Dirt-laden air enters the removable dust container of a robot vacuum cleaner through a flat joint, which this part seals. Both openings are 56 mm wide and 14 mm high, with 2 mm corner radii, and face each other across a gap of about 2.6 mm. Both faces are drafted, so the gap is 2.4 mm at a height of 3.5 mm above the openings and 2.8 mm at 3.5 mm below them. Play at the container's latch can add up to 0.3 mm. The fixed frame offers a flat land at least 5 mm wide all round. On the container's face, the heads of three rubber studs stand out 1.6 mm; they begin 3.7 mm above the opening. Slots cut through the frame's land, from 0.9 to 1.9 mm outside the opening's edge, must be covered too. The container slides in squarely against the joint and is taken out every few days. The fan draws up to 3 kPa, and fine dust and some damp pass by. 96,000 pieces a year are needed.

The container arrives square to the joint, so the seal is only pressed and never dragged. A flat ring of soft foam is enough, and a steel-rule die cuts it from sheet in one stroke. Adhesive on one side holds it to the fixed frame, where it stays when the container leaves.

The hole matches the 56 × 14 mm opening, so no edge stands in the air stream to catch fluff. The ring is 3.5 mm wide. That covers the slots, which end 1.9 mm from the edge, with 1.6 mm to spare, and stays within the 5 mm land and 0.2 mm below the stud heads.

The foam is 4 mm thick. In the 2.6 mm gap it is squeezed by about 1.4 mm, just over a third of its thickness. At the ring's lower edge, with the container back against its latch, the gap is 3.1 mm and 0.9 mm of squeeze is left. Foam of 3.5 mm would keep only 0.4 mm there. The mouldings between latch and joint can together vary by more than that, so the thinner ring might leak. How well it recovers after long compression is to be tested.

The part in OpenSCAD (millimetres):

```openscad
// Inlet gasket.

$fn = 96;

THROAT_X = 28;
INLET_Z0 = 31;
INLET_Z1 = 45;
INLET_RIM = 3.5;
INLET_GASKET_T = 4;

eps = 0.01;

module oblong(x0, x1, y0, y1, radius = 0, grow = 0) {
    translate([(x0 + x1) / 2, (y0 + y1) / 2])
        offset(r = radius)
            square([abs(x1 - x0) + 2 * (grow - radius), abs(y1 - y0) + 2 * (grow - radius)], center = true);
}

// The opening, laid flat: its height runs along x, measured from the ground, and its width along y.
module inlet_outline(grow = 0) {
    oblong(INLET_Z0, INLET_Z1, -THROAT_X, THROAT_X, 2 + grow, grow);
}

difference() {
    linear_extrude(INLET_GASKET_T)
        inlet_outline(INLET_RIM);
    translate([0, 0, -eps])
        linear_extrude(INLET_GASKET_T + 2 * eps)
            inlet_outline();
}
```
